Small part, 200 a year: the ledge that a tablet stands on, at the lower edge of a sloping back plate on a delivery robot.

Measure from the plate's back face, square to it. The plate is 4 mm aluminium and has a notch in its lower edge, 78.6 mm long and 2 mm deep, where your part is welded. The tablet lies from 6 to 16 mm, on foam pads that press it up against your part, and its edges are rounded to 2.2 mm; staff slide it in from above. Its frame round the screen is 10 mm wide on this edge, and the screen itself must stay clear.

If someone drags the tablet forward, the robot tips at about 50 N empty, and at about 120 N with its 50 kg of cargo. At 120 N your part sees 82 N down the slope and, at worst, 88 N lifting off the plate. Hands touch it all day.

The ledge must stop the tablet both down the slope and off the plate, which an L-shaped section does with one bend. It is 2 mm 5052-H32, lasered, bent and tumbled to take the edges off for people's hands. It welds to the plate in the same alloy family.

At 78 mm long and 2 mm thick it fills the notch, flush with the plate's edge. The wall is 18 mm high: plate, pad gap and tablet make 16, and the lip adds 2. The lip reaches 11 mm from the outer face, so 9 mm lies over the tablet, 1 mm short of the screen.

Pulled to the loaded robot's tipping point, the wall bends with 82 × 7 + 88 × 10 = 1454 N mm just above the plate. Over 78 × 2 mm that is about 28 MPa, under half of the 65 MPa that 5052 still bears where welding has softened it, so thicker sheet would gain nothing. The inner bend radius is 2 mm, which the tablet's 2.2 mm rounding clears.

The model, in OpenSCAD:

```openscad
// Low clip.

$fn = 96;

ALU_T = 2;
TABLET = [216, 126, 10];
CLIP_LIP = 11;
LOW_CLIP_W = 78;
CRADLE_T = 4;
TABLET_PAD = 2;
CLIP_H = CRADLE_T + TABLET_PAD + TABLET[2] + ALU_T;

function arc(centre, r, from, to) =
    let (steps = $fn / 4)
    [for (i = [0:steps])
        let (a = from + (to - from) * i / steps)
        centre + r * [cos(a), sin(a)]];

// Section of a bent sheet: an upright with a lip towards -x, and a bend with an inner radius of t.
module strip(height, lip, t) {
    bend = [-2 * t, height - 2 * t];
    polygon(concat(
        [[0, 0]],
        arc(bend, 2 * t, 0, 90),
        [[-lip, height], [-lip, height - t]],
        arc(bend, t, 90, 0),
        [[-t, 0]]
    ));
}

width = LOW_CLIP_W;

rotate([90, 0, 0])
    linear_extrude(height = width, center = true)
        strip(CLIP_H, CLIP_LIP, ALU_T);
```
